The operator of a rotary table reads whole degrees against this piece. Distances are from the body's back face and the table's axis.
- Scale: on the table's rim, radius 56 mm. Its lines start 57 mm from the back face and run forward.
- Seat: a flat on the body's left side, 57 mm from the axis, 40 mm high, starting 29 mm from the back face.
- Threads: two M3, one above the other, 17 mm apart, 38 mm from the back face. Threads and seat are both centred on the height of the table's axis.
- It must shift at least 3° up or down to set zero, then stay put.
- It must not touch the turning rim.
- Coolant and hot chips land on it; there is no other load.
- 2,000 a year.

Nothing here needs a bend: the seat lies 1 mm outside the rim, so a flat plate passes over the scale without touching. It is laser cut from 1.5 mm stainless sheet, which needs no plating under coolant.

The tip reaches 20 mm forward of the screws, to 58 mm from the back face, so it covers the first millimetre of each line and leaves the rest in view. It narrows from 8 mm to 0.4 mm; scale lines are about 1 mm apart.

Setting zero by 3° at 56 mm radius takes 2.9 mm. The two upright slots are 10 mm long and 3.4 mm wide, which gives 3.3 mm each way. The plate is 33 mm high, so at either end of that shift it stays on the 40 mm seat.

The model, in CadQuery:

```python
"""Pointer, at the middle of its shift: the origin is on the seat, midway between the two threads; x runs forward, y up, z away from the body."""

import cadquery as cq

POINTER_SCREWS = 17
POINTER_L, POINTER_W, POINTER_T, POINTER_TIP, POINTER_SLOT = 33, 17, 1.5, 20, 10
CAP = {3: (5.5, 2.5, 3.4, 6), 4: (7, 3, 4.5, 8), 5: (8.5, 4, 5.5, 9.5), 6: (10, 5, 6.6, 11), 8: (13, 6, 9, 15)}

tip = (
    cq.Workplane("XY")
    .polyline([(POINTER_W / 2, -4), (POINTER_TIP, -0.2), (POINTER_TIP, 0.2), (POINTER_W / 2, 4)])
    .close()
    .extrude(POINTER_T)
)

pointer = (
    cq.Workplane("XY")
    .box(POINTER_W, POINTER_L, POINTER_T, centered=(True, True, False))
    .edges("|Z")
    .fillet(3.5)
    .union(tip)
    .pushPoints([(0, -POINTER_SCREWS / 2), (0, POINTER_SCREWS / 2)])
    .slot2D(POINTER_SLOT, CAP[3][2], 90)
    .cutBlind(POINTER_T)
)

result = pointer
```
